One loose lever has to do two jobs on a hydraulic press: work the pump and turn the release valve. We need 3,000 a year.

For pumping, it is pushed by hand into a socket of 21.7 mm bore. A 4 mm pin crosses the socket 55 mm in from its mouth, and the lever should stop there and not spin. The middle of the user's hand is 391 mm outside the mouth. Design for 450 N there, square to the lever. A rubber grip, 82 mm long with a 19.9 mm bore and a 3 mm end wall, is pushed on.

For the valve, the same lever fits over an 11.9 mm stem that sticks out 9.7 mm from the jack. A 4 mm cross pin, 20 mm long, goes through the stem 4.7 mm from the jack's face. The torque is 5 N m.

Users leave it on damp floors.

The valve stem has to go inside the lever, so it is a tube: 20.64 mm outside, 3.7 mm wall, with a 13.2 mm bore that clears the stem.

The worst bending is at the socket's mouth. There 450 N x 391 mm / 717 mm³ gives 245 MPa. S235 would take a permanent bend, so the tube is C45.

One notch through both walls of the inner end serves both jobs. It is 6 mm wide and 8 mm deep with a round bottom. In the socket it drops over the cross pin, which stops the lever and keeps it from spinning. On the valve it straddles the stem's pin and turns it.

The length follows: 61 mm in the socket and 429 mm outside puts the middle of the grip at the hand's place, so the tube is sawn to 490 mm. The inner end has a 1 mm chamfer to find the socket. The grip stretches on by 0.7 mm, and the tube is powder coated.

The model, in build123d:

```python
"""Handle."""

from build123d import *

HANDLE_D, HANDLE_WALL, HANDLE_L, HANDLE_CHAMFER, NOTCH_W, NOTCH_L = 20.637, 3.7, 490, 1, 6, 8
UP = (Align.CENTER, Align.CENTER, Align.MIN)

with BuildPart() as handle:
    Cylinder(HANDLE_D / 2, HANDLE_L, align=UP)
    chamfer(handle.edges().sort_by(Axis.Z)[0], HANDLE_CHAMFER)
    Hole(HANDLE_D / 2 - HANDLE_WALL)
    with BuildSketch(Plane.YZ):  # takes the release screw's cross pin
        SlotOverall(2 * NOTCH_L, NOTCH_W, rotation=90)
    extrude(amount=HANDLE_D, both=True, mode=Mode.SUBTRACT)

result = handle.part
```
